- Closes the top or bottom edge of a lift carriage, seats a dust bellows there, and at the top anchors two counterweight chains.
- Datum: the carriage plate's back face and its middle line. The plate is 20 mm thick and 346 mm wide; this part lies on its edge.
- Behind the datum, to be cleared:
  - two rails, 28 mm wide, at ±120 mm, reaching to within 13 mm of the plate;
  - their pads, 34 mm behind;
  - a rack and a striker, within ±70 mm.
- Chains: M12 anchors 17 mm behind the datum at ±85 mm. Each pulls 1.03 kN in work and 3.1 kN after a crash stop.
- The bellows' sides return to 46 mm behind the datum.
- Dusty. 300 a year.

One 12 mm plate of S235 does all three jobs. The laser cuts its comb-like outline, and a mill adds counterbores and threads.

- **Outer ears** reach back 46 mm to seat the bellows' sides.
- **Notches** from 102 to 143 mm pass the rails. A wide one, 73 mm to each side, passes rack and striker.
- **Two tongues** remain between them, 29 mm wide, with the M12 threads. They end 32 mm back, 2 mm short of the pads. At 3.1 kN the root sees 3,100 × 17/696 = 76 MPa.
- **Four M8 screws** go into the plate's edge. The chains pry the cap up about its front edge, which puts some 7 kN on each screw after a crash. Their heads are sunk 8.2 mm, so the bellows lies flat.

The shape is symmetrical, so the lower cap is the same part turned over, with its threads unused.

The model, in build123d:

```python
"""Carriage cap."""

from collections import namedtuple
from functools import cache
from build123d import *

CLEAR = {4: 4.5, 5: 5.5, 6: 6.6, 8: 9, 10: 11, 12: 13.5, 16: 18}
COUNTERBORE = {4: 8, 5: 10, 6: 11, 8: 14, 10: 18, 12: 20}
COLUMN_D = 250
COLUMN_W = 350
FACE = COLUMN_D / 2
PAD_T = 10
PAD_SHOULDER = 5
SEAT = FACE + PAD_T
Guide = namedtuple("Guide", "w h length holes pitch screw sunk block_h block_w block_l bolt_l bolt_w bolt thread")
LIFT_GUIDE = Guide(28, 26, 2050, 26, 80, 8, 12, 42, 90, 98, 52, 72, 10, 16)  # size 30, flanged blocks
AXLE_X = 78.5
CHAIN_Y = 85
ADJUSTERS = [(0, -CHAIN_Y, 0), (0, CHAIN_Y, 0)]
CARRIAGE_T = 20
CARRIAGE_CAP_T = 12
SKIRT_T = 2
BLOCK_SEAT = 3
EDGE_SCREWS = 11
CARRIAGE_BACK = SEAT + LIFT_GUIDE.block_h - BLOCK_SEAT
CARRIAGE_W = COLUMN_W - 2 * SKIRT_T
SKIRT_X = FACE + 3
CAP_BOLTS = (-130, -45, 45, 130)
UP, DOWN = (0, 0, 1), (0, 0, -1)
CUT = Mode.SUBTRACT


def boss(points, d, length, way=UP, mode=Mode.ADD):
    with Locations(*[Plane(p, z_dir=way) for p in points]):
        Cylinder(d / 2, length, align=(Align.CENTER, Align.CENTER, Align.MIN), mode=mode)


def drill(points, d, depth, way=DOWN):
    boss(points, d, depth, way, CUT)


def counterbore(points, size, sunk, depth, way=DOWN):
    drill(points, CLEAR[size], depth, way)
    drill(points, COUNTERBORE[size], sunk, way)


def outline(points, plane=Plane.XY):
    """A closed sketch through (x, y), or (x, y, radius) for a round corner."""
    area = sum(a[0] * b[1] - a[1] * b[0] for a, b in zip(points, points[1:] + points[:1]))
    with BuildSketch(plane) as sketch:
        Polygon(*[p[:2] for p in (points if area > 0 else points[::-1])], align=None)
        for x, y, radius in (p for p in points if len(p) > 2):
            fillet(sketch.vertices().sort_by_distance((x, y, 0))[0], radius)
    return sketch.sketch


CAP_SUNK, CAP_ADJUSTERS = 8.2, [(2 * AXLE_X - CARRIAGE_BACK, y, 0) for _, y, _ in ADJUSTERS]


@cache
def make_carriage_cap():
    """Seats a bellows; the upper one takes the chains. Notched for the rails, and in the middle for rack and striker."""
    back, tongue, front, w = SKIRT_X - CARRIAGE_BACK, SEAT + PAD_SHOULDER + 2 - CARRIAGE_BACK, CARRIAGE_T, CARRIAGE_W / 2
    half = [(front, w), (back, w), (back, 143), (0, 143, 4), (0, 102, 4), (tongue, 102), (tongue, 73), (1, 73, 2)]
    with BuildPart() as part:
        extrude(outline(half + [(p[0], -p[1], *p[2:]) for p in half[::-1]]), CARRIAGE_CAP_T)
        counterbore([(EDGE_SCREWS, y, CARRIAGE_CAP_T) for y in CAP_BOLTS], 8, CAP_SUNK, CARRIAGE_CAP_T)
        drill(CAP_ADJUSTERS, 12, CARRIAGE_CAP_T, UP)
    return part.part


result = make_carriage_cap()
```
